A small DC motor needs a pinion on its shaft, whose end is 1.01 mm across with six fine raised ridges for a press fit. It drives a nylon wheel of 33 teeth, module 0.3 and 20°, on an axis 6.0 mm away, whose 1.0 mm face begins 0.55 mm above the motor's front boss; a fixed roof lies 1.7 mm above that boss. The wheel has a profile shift of -0.4, and its teeth are thinned by 0.045 mm for backlash. Motor and pinion are pushed together through a 4 mm hole. The motor runs at 15,000 rpm and stalls at 2.2 mN m on 6 V, and 200,000 pinions are needed a year.

Forty teeth fit on 6.0 mm centres at module 0.3, so the pinion has seven. It measures 2.9 mm over the tips and passes the 4 mm hole.

The roots leave only 0.3 mm round the 1 mm bore. A press fit would soon relax or split so thin a ring of plastic, so the pinion is brass. It is turned, drilled and parted from rod, then hobbed on its bore so that the teeth run true to the shaft.

It is 1.3 mm long: the wheel's 1.0 mm face plus 0.3 below it, which gives the press fit more grip and still clears the motor's boss by 0.25 mm. A positive profile shift of 0.4 thickens the tooth roots; the wheel's equal negative shift keeps the centres at 6.0 mm. A 0.1 mm lead-in at the lower end of the bore starts it straight on the shaft.

The model, in FreeCAD:

```python
"""Motor pinion. z runs up from its lower end, which sits 0.25 mm above the motor's front boss; the wheel lies toward +x."""

import math
import FreeCAD as App
import Part
from FreeCAD import Vector

LEAD_IN = 0.2
# module, teeth, shift, addendum, dedendum, thinning
MOTOR_PINION = (0.3, 7, 0.4, 0.95, 1.25, 0)
PRESSURE_ANGLE = 20
MOTOR_PINION_H, MOTOR_PINION_BORE = 1.3, 1


def polar(r, angle):
    return Vector(r * math.cos(math.radians(angle)), r * math.sin(math.radians(angle)), 0)


def funnel(x, y, z, d, way, size=LEAD_IN):
    """The lead-in at the mouth of a hole that runs up (way = 1) or down (-1) from z."""
    return Part.makeCone(d / 2 + size, d / 2 - 0.1, size + 0.1, Vector(x, y, z), Vector(0, 0, way))


def tip_radius(gear):
    module, count, shift, addendum, _, _ = gear
    return module * (count / 2 + shift + addendum)


def spline(points):
    curve = Part.BSplineCurve()
    curve.interpolate(points)
    return curve.toShape()


def teeth(gear, toward):
    """Involute teeth with round roots. A wheel has a tooth, a pinion a gap, in the direction of its mate."""
    module, count, shift, _, dedendum, thinning = gear
    alpha, step = math.radians(PRESSURE_ANGLE), 360 / count
    base, tip, root = module * count / 2 * math.cos(alpha), tip_radius(gear), module * (count / 2 + shift - dedendum)
    start = max(base, root + 0.25 * module)
    involute = lambda a: math.tan(a) - a
    half = lambda r: math.degrees((math.pi / 2 + 2 * shift * math.tan(alpha) - thinning) / count + involute(alpha) - involute(math.acos(base / r)))
    radii = [start + (tip - start) * share for share in (0, 0.15, 0.4, 0.7, 1)]
    edges = []
    for k in range(count):
        a = toward + step * (k + (0.5 if shift > 0 else 0))
        edges += [
            spline([polar(r, a - half(r)) for r in radii]),
            Part.Arc(polar(tip, a - half(tip)), polar(tip, a), polar(tip, a + half(tip))).toShape(),
            spline([polar(r, a + half(r)) for r in reversed(radii)]),
            Part.Arc(polar(start, a + half(start)), polar(root, a + step / 2), polar(start, a + step - half(start))).toShape(),
        ]
    return Part.Face(Part.Wire(edges))


pinion = teeth(MOTOR_PINION, 0).extrude(Vector(0, 0, MOTOR_PINION_H))
pinion = pinion.cut(Part.makeCylinder(MOTOR_PINION_BORE / 2, MOTOR_PINION_H))
pinion = pinion.cut(funnel(0, 0, 0, MOTOR_PINION_BORE, 1, LEAD_IN / 2))

result = pinion
Part.show(result)
```
